- A sliding end stop that lets a robot's column turn a little more than a full circle. A lug on the column pushes it to one end of a straight slot or the other.
- Heights are from the slot's floor, lengths from its middle.
- Slot: 34.3 mm wide, 8.2 mm deep, ends at ±95 mm, corner radius 5.1 mm.
- A 17 mm thick guide lies over it, with a window 26.6 mm wide and ends at ±85 mm, corner radius 4.2 mm.
- The lug's underside is 27 mm up. It passes over the slot at a radius of 206 mm and reaches out to 217 mm.
- Two rubber pads, 12 × 18 × 8 mm, cushion a slow contact, one on each side. They may give by 2 mm; after that steel must carry the load.
- Worst load: 2,400 N m of column torque, or 11.7 kN at the slot.
- It must slide 67 mm each way without jamming, even when dry.
- Yearly need: 20.

The foot is 34 × 52 × 8 mm and runs in the slot under the guide. Its length prevents jamming: the lug pushes about 30 mm up, so friction would have to exceed 52/(2 × 30), over 0.8, to lock it.

Above the foot, a recess on each side leaves a 20 mm waist for the pads. They stand 2 mm proud of the 32 mm long steel head. Once they have given those 2 mm, the lug meets the top 8 mm of steel, and the foot meets the end of its slot. The head's outline also leaves a 2 mm high rim on the foot, inside the guide's window. With 2 mm corners the rim would wedge in the window's 4.2 mm ones and stop the foot 1.1 mm short, so the corners of that outline are rounded to 5 mm over its whole height; rim and foot then reach their ends together.

The waist is the weak section. 11.7 kN acting 32 mm above its root, on 26 × 20 mm, gives about 215 MPa, so I use 42CrMo4 and not mild steel. The recess corners have a 4.2 mm radius. The stop is milled from solid, since 20 a year justify nothing else, and blackened. It runs in grease.

The model, in CadQuery:

```python
"""Trailing stop. Its foot runs in grease, and is too long to cock under the lug's push even when dry."""

import cadquery as cq

STOP_FOOT = (34, 52)
STOP_FOOT_T = 8
STOP_NOSE = (26, 20)
STOP_H = 46
STOP_HEAD = 8
STOP_FILLET = 4.2
PAD_T = 8
PAD_SQUEEZE = 2


def oblong(across, along, height, corner):
    """A block standing on the XY plane, its upright edges rounded."""
    return cq.Workplane("XY").rect(across, along).extrude(height).edges("|Z").fillet(corner)


def pad_recesses():
    y0, y1 = STOP_NOSE[1] / 2, STOP_FOOT[1] / 2
    z0, z1 = STOP_FOOT_T + 2, STOP_H - STOP_HEAD
    recess = (
        cq.Workplane("YZ")
        .center((y0 + y1) / 2, (z0 + z1) / 2)
        .rect(y1 - y0, z1 - z0)
        .extrude(STOP_NOSE[0], both=True)
        .edges("|X")
        .fillet(STOP_FILLET)
    )
    return [recess, recess.mirror("XZ")]


head = STOP_NOSE[0], STOP_NOSE[1] + 2 * (PAD_T - PAD_SQUEEZE)

part = oblong(*STOP_FOOT, STOP_FOOT_T, 5.5).union(
    oblong(*head, STOP_H, 5)  # the head's corners clear those of the guide's window
)
for recess in pad_recesses():
    part = part.cut(recess)

result = part
```
